Every wheel of our track unit has two ball bearings behind an open bore, and the bore needs a cover. There are ten wheels on a unit, so 30,000 covers a year.

Measure from the wheel hub's outer face. The bore is nominally 46 mm across and 12 mm deep, widening from 45.8 mm at the bottom to 46.1 mm at the mouth, as the wheel is moulded. The hub is 52.6 mm across at its face. In the bore's middle an M10 bolt head comes to within 3.6 mm of the face, on a 25 mm washer. The wheel turns and the bolt does not.

The cover must keep out water, mud and packed snow down to −40 °C, survive brushing against stumps, and come out with a screwdriver.

Since the bore is moulded and slightly tapered, a hard plug would be loose at one end or split the hub. I use a soft one: thermoplastic elastomer, moulded in one piece, cheap enough for 30,000 a year.

The plug goes 9 mm deep and carries two lips, 46.6 mm across. They are 0.6 to 0.7 mm larger than the bore where they sit, so each makes its own seal and follows the taper. Two lips also keep the cap from tilting. Behind each lip the plug drops back to 45.8 mm, which gives the rubber somewhere to go.

A 52 mm flange rests on the hub's face, stops the cap and leaves an edge to lever under. The outside is a low dome, 6 mm high, so branches and ice slide off. Its 2.5 mm wall leaves about 7 mm above the still bolt head, enough for a knock to dent the dome without rubbing.

CAD program (CadQuery, mm):

```python
"""Wheel cap."""

import cadquery as cq

CAP_D = 52
CAP_SEAT = 46
CAP_CROWN = 6
CAP_WALL = 2.5
CAP_DEPTH = 9


def dome_radius(half_width, rise):
    """Radius of a dome centred on the axis."""
    return (half_width**2 + rise**2) / (2 * rise)


r = CAP_SEAT / 2
lips = [
    p
    for h in (2 - CAP_DEPTH, 1 - CAP_DEPTH / 2)
    for p in ((r - 0.1, h - 1), (r + 0.3, h), (r + 0.3, h + 0.6), (r - 0.1, h + 1.2))
]
edge = [
    (r - CAP_WALL - 0.2, 0),
    (r - CAP_WALL, -CAP_DEPTH),
    (r - 0.6, -CAP_DEPTH),
    *lips,
    (r - 0.1, 0),
    (CAP_D / 2, 0),
    (CAP_D / 2 - 0.05, 2),
]
outer_r = dome_radius(edge[-1][0], CAP_CROWN - edge[-1][1])
inner_r = dome_radius(edge[0][0], CAP_CROWN - CAP_WALL - edge[0][1])

result = (
    cq.Workplane("XZ")
    .polyline(edge)
    .radiusArc((0, CAP_CROWN), -outer_r)
    .lineTo(0, CAP_CROWN - CAP_WALL)
    .radiusArc(edge[0], inner_r)
    .close()
    .revolve(360, (0, 0, 0), (0, 1, 0))
)
```
